- One of seven equal shelves in a cryopump's cold array. Air freezes on the top; a 2 mm charcoal layer bonded underneath adsorbs hydrogen and must be hidden from gas coming from above.
- Datum: the shelf's underside, on the vertical axis. Shelves repeat every 13.5 mm.
- Two copper legs, 36 mm wide, carry it; their outer faces are 53 mm apart. Each takes one 2.5 mm rivet, 5 mm below the datum and 6 mm off the leg's middle, on opposite sides.
- When the finished array is lowered into place, the shelf must pass over a 44 mm disc that sits between the legs.
- A louver 121 mm across shades the array.
- Heat to the legs: about 0.15 W. High vacuum, 10 to 20 K, with melt water at regeneration.
- 2,100 a year.

At 2,100 a year a forming tool pays, but a blanking tool can wait. The blank, with its window and two tabs, is laser cut from 0.6 mm OFHC copper; a press then forms rim and tabs. Copper brings the heat in to the legs.

The shelf is 120 mm across, inside the louver's shade. Its rim slopes down 10 mm. With the 13.5 mm pitch and the 0.6 mm sheet, the rim's edge stays 2.9 mm above the next shelf's flat: hydrogen gets in, while gas from above strikes the rim first.

The window is 57.2 x 47 mm, which passes the 44 mm disc with 1.5 mm on each side. It ends within 35 mm of the axis and leaves the ring outside that for charcoal.

The tabs are bent down from the window's edges, 24 mm wide and 10 mm long, and lie flat on the legs. Their 2.7 mm rivet holes are pierced after forming, so the bend can't displace them. Nickel plating keeps melt water off the copper.

CAD program (build123d, mm):

```python
"""Tier, drawn upside down: the origin is the brief's datum, and +Z points down."""

from build123d import *

STATION_2_D = 44
THIN_T = 0.6
ARRAY_R = 60
TIER_FLAT = 48
TIER_DROP = 10
TIER = [(0, 0), (TIER_FLAT, 0), (ARRAY_R, TIER_DROP)], 3
CARRIER_HALF = 26.5
TAB_W = 24
TAB_L = 10
TAB_R = 1.5
RIVET_D = 2.5
RIVET_Y = 6
RIVET_DROP = 5
TIER_WINDOW = (STATION_2_D + 3, 6)  # width, corner radius


def rod(d, start, end, at=((0, 0),), mode=Mode.ADD):
    with Locations(*[(x, y, (start + end) / 2) for x, y in at]):
        Cylinder(d / 2, abs(end - start), mode=mode)


def drilled(d, depth, mouths, way):
    with Locations(*[Plane(mouth, z_dir=way) for mouth in mouths]):
        Cylinder(d / 2, depth, align=(Align.CENTER, Align.CENTER, Align.MIN), mode=Mode.SUBTRACT)


def spin_line(points, radius):
    with BuildLine(mode=Mode.PRIVATE) as line:
        FilletPolyline(*points, radius=radius)
    return line.wire()


def spun(form, thickness, side=Side.RIGHT):
    """A shell that lies on the outside of its mandrel line."""
    with BuildSketch(Plane.XZ) as half:
        with BuildLine():
            add(spin_line(*form))
            offset(amount=thickness, side=side)
        make_face()
    revolve(half.sketch, Axis.Z)


root = CARRIER_HALF + THIN_T + TAB_R
with BuildPart() as tier:
    spun(TIER, THIN_T)
    rod(2 * ARRAY_R, -THIN_T, TIER_DROP, mode=Mode.INTERSECT)  # trimmed in the die
    with BuildSketch():  # passes over the 44 mm disc
        RectangleRounded(2 * root, *TIER_WINDOW)
    extrude(amount=-THIN_T, mode=Mode.SUBTRACT)
    with BuildSketch(Plane.XZ) as tabs:
        with Locations((root, TAB_R)):
            Circle(TAB_R + THIN_T)
            Circle(TAB_R, mode=Mode.SUBTRACT)
            Rectangle(TAB_L, TAB_L, align=Align.MAX, mode=Mode.INTERSECT)
        with Locations((CARRIER_HALF, TAB_R)):
            Rectangle(THIN_T, TAB_L - TAB_R, align=Align.MIN)
        mirror(about=Plane.YZ)
    extrude(amount=TAB_W / 2, both=True)
    for s in 1, -1:
        drilled(RIVET_D + 0.2, root, [(0, -s * RIVET_Y, RIVET_DROP)], (s, 0, 0))

result = tier.part
```
